- Carries the pull of an air cylinder sideways to two springs that move a wheel bracket.
- Datum: deck surface, on the centre line of a guide rail.
- Rail: 15 mm wide and 15 mm high. This part travels 40 mm along it and passes over its end.
- Cylinder end plate: 53 mm wide, from 1 to 20 mm up, centred 49 mm to the left. It has M4 threads 10.5 mm up, 29 and 69 mm left of the datum.
- Springs: 8.4 mm outside, 40 mm up, 13 mm each side of the datum, pressing on the same face as the end plate. An M4 bolt runs through each and has to be anchored here.
- Load: about 20 N in use. If the bracket jams, 180 N on the pull and 240 N on the return stroke, when the bolts draw the bracket back.
- 60 a year.

Cylinder and springs lie 49 mm apart sideways and 29.5 mm in height, so a stepped plate joins them. It is 97 mm wide and reaches from 2 to 47 mm above the deck. On the rail's side the lower edge steps up to 18 mm and passes 3 mm over the rail.

The weak section is at the step, 29 mm high. A jam of 240 N on the centre line has a 22 mm lever there, 5.3 N m. At 8 mm thick the stress is about 17 MPa. The same thickness gives the spring bolts enough M4 thread to be screwed straight into the plate.

The cylinder's screws pass through 4.5 mm holes. The step's inner corner has a 5.5 mm radius, so an ordinary cutter goes round the outline in one pass. The plate is milled from 6061-T6 and anodised.

The part in FreeCAD (millimetres):

```python
"""Pusher. x across the slide, y up from the deck. The notch passes over the rail."""

import FreeCAD as App
import Part
from FreeCAD import Vector

CLEAR = {3: 3.4, 4: 4.5, 5: 5.5, 6: 6.6, 8: 9, 10: 11}
BRACKET_W = 42
SLIDE_V = -49
SLIDE_W = 54
SLIDE_H = 21
PUSHER_T = 8
PUSHER_Z = (2, 47)
PUSHER_NOTCH = 18
PUSHER_SCREWS = 40
SPRING_V = 13
SPRING_Z = 40


def about(size, middle=0):
    return middle - size / 2, middle + size / 2


def prism(points, height):
    """An extruded outline; a third number at a corner is its radius."""
    corners = [Vector(p[0], p[1], 0) for p in points]
    outline = Part.Face(Part.makePolygon(corners + corners[:1]))
    solid = outline.extrude(Vector(0, 0, height))
    for u, v, r in (p for p in points if len(p) == 3):
        middle = Vector(u, v, height / 2)
        edges = [e for e in solid.Edges if e.CenterOfMass.distanceToPoint(middle) < 1e-4]
        solid = solid.makeFillet(r, edges)
    return solid


def drill(shape, spots, d, depth):
    return shape.cut([Part.makeCylinder(d / 2, depth, Vector(x, y, 0)) for x, y in spots])


(near, step), (low, high) = about(SLIDE_W, SLIDE_V), PUSHER_Z
p = prism([(near, low), (step, low), (step, PUSHER_NOTCH, 5.5), (BRACKET_W / 2, PUSHER_NOTCH), (BRACKET_W / 2, high, 2), (near, high, 2)], PUSHER_T)
p = drill(p, [(v, SLIDE_H / 2) for v in about(PUSHER_SCREWS, SLIDE_V)], CLEAR[4], PUSHER_T)
p = drill(p, [(v, SPRING_Z) for v in about(2 * SPRING_V)], 4, PUSHER_T)

result = p
Part.show(result)
```
